Customers bolt their grippers to this part, which a robot's last reducer turns. On the tool's side it must offer the ISO 9409-1-40-4-M6 pattern: four M6 on 40 mm, a 25 H7 recess and a 6 mm dowel hole on the same circle. On the other side the reducer's 58 mm output face has a 20 mm centring bore, open to the grease inside, and eight M4 threads, 10 deep, on 52 mm, evenly spaced, 22.5° to either side of the direction of each M6; outside that face, fixed screw heads come within 1.5 mm of its plane. Torque peaks at 33 N m with a 6 kg load. Grippers are changed often, dust is about, and 300 are made a year.

Repeated gripper changes wear threads, so I choose steel C45 and make the disc 12 mm thick, which gives each M6 thread twice its diameter in length. It is turned in two chuckings, drilled on the mill and blackened.

A 20 mm spigot, 3 long, centres it on the reducer. The middle stays closed under the 6 mm deep tool recess, so the disc also seals the grease room. An O-ring groove of 24 mm bore lies inside all the screw holes, which can therefore go right through.

The eight M4 screws enter from the tool's side. Their heads are sunk 5 mm so that the gripper lies flat, and 9 mm of thread reaches into the reducer. Between their counterbores and the nearest tool holes 3.7 mm of metal remains.

The back is flat out to the 68 mm rim and so passes 1.5 mm from the fixed screw heads.

The part in FreeCAD (millimetres):

```python
"""Tool flange."""

import math
import FreeCAD as App
import Part
from FreeCAD import Vector

CLEAR = {3: 3.4, 4: 4.5, 5: 5.5, 6: 6.6, 8: 9, 10: 11}
SINK = {3: 6, 4: 8, 5: 10, 6: 11, 8: 15}  # counterbores
LEAD = 0.5  # lead-in chamfer of seats and spigots
FIT, WIDE_FIT = 0.04, 0.12  # a spigot under its bored H7 seat, and under a milled one of over 100
WRIST_OUTPUT, WRIST_CENTRE = (4, 52, 8, 22.5), 20  # size 20; bolts are size, pcd, count, start
TOOL_RING = 24
RING_GROOVE = (2.7, 1.6)
TOOL_D, TOOL_T, TOOL_SINK, TOOL_SPIGOT = 68, 12, 5, 3
TOOL_BOLTS, TOOL_RECESS, TOOL_DOWEL = (6, 40, 4, 45), (25, 6), 6  # ISO 9409-1-40-4-M6


def turned(points):
    """Revolves a half section of (radius, height) corners about Z."""
    corners = [Vector(r, 0, z) for r, z in points]
    face = Part.Face(Part.makePolygon(corners + corners[:1]))
    return face.revolve(Vector(0, 0, 0), Vector(0, 0, 1), 360)


def polar(radius, degrees):
    return radius * math.cos(math.radians(degrees)), radius * math.sin(math.radians(degrees))


def spots(bolts):
    size, pcd, count, start = bolts
    return [polar(pcd / 2, start + 360 * k / count) for k in range(count)]


def drill(points, diameter, depth):
    """Cutters going down from the tool face."""
    return [Part.makeCylinder(diameter / 2, depth, Vector(x, y, TOOL_T - depth)) for x, y in points]


def spigot(diameter):
    """The radius that goes into a seat."""
    return (diameter - (FIT if diameter <= 100 else WIDE_FIT)) / 2


def ring_groove(bore, face, way):
    """Corners of an O-ring's groove in a face, outward."""
    r, (wide, deep) = bore / 2, RING_GROOVE
    return [(r, face), (r, face + way * deep), (r + wide, face + way * deep), (r + wide, face)]


def tool_section():
    """From the reducer's output face toward the tool."""
    r, s, (recess, deep) = TOOL_D / 2, spigot(WRIST_CENTRE), TOOL_RECESS
    return [
        (0, -TOOL_SPIGOT),
        (s - LEAD, -TOOL_SPIGOT),
        (s, LEAD - TOOL_SPIGOT),
        (s, 0),
        *ring_groove(TOOL_RING, 0, 1),
        (r - LEAD, 0),
        (r, LEAD),
        (r, TOOL_T - LEAD),
        (r - LEAD, TOOL_T),
        (recess / 2 + LEAD, TOOL_T),
        (recess / 2, TOOL_T - LEAD),
        (recess / 2, TOOL_T - deep),
        (0, TOOL_T - deep),
    ]


def make_tool_flange():
    bolt_size, tool_size, tool_pcd = WRIST_OUTPUT[0], TOOL_BOLTS[0], TOOL_BOLTS[1]
    flange = turned(tool_section())
    flange = flange.cut(drill(spots(WRIST_OUTPUT), SINK[bolt_size], TOOL_SINK))
    flange = flange.cut(drill(spots(WRIST_OUTPUT), CLEAR[bolt_size], TOOL_T))
    flange = flange.cut(drill(spots(TOOL_BOLTS), tool_size, TOOL_T))
    return flange.cut(drill([(tool_pcd / 2, 0)], TOOL_DOWEL, TOOL_T))


result = make_tool_flange()
Part.show(result)
```
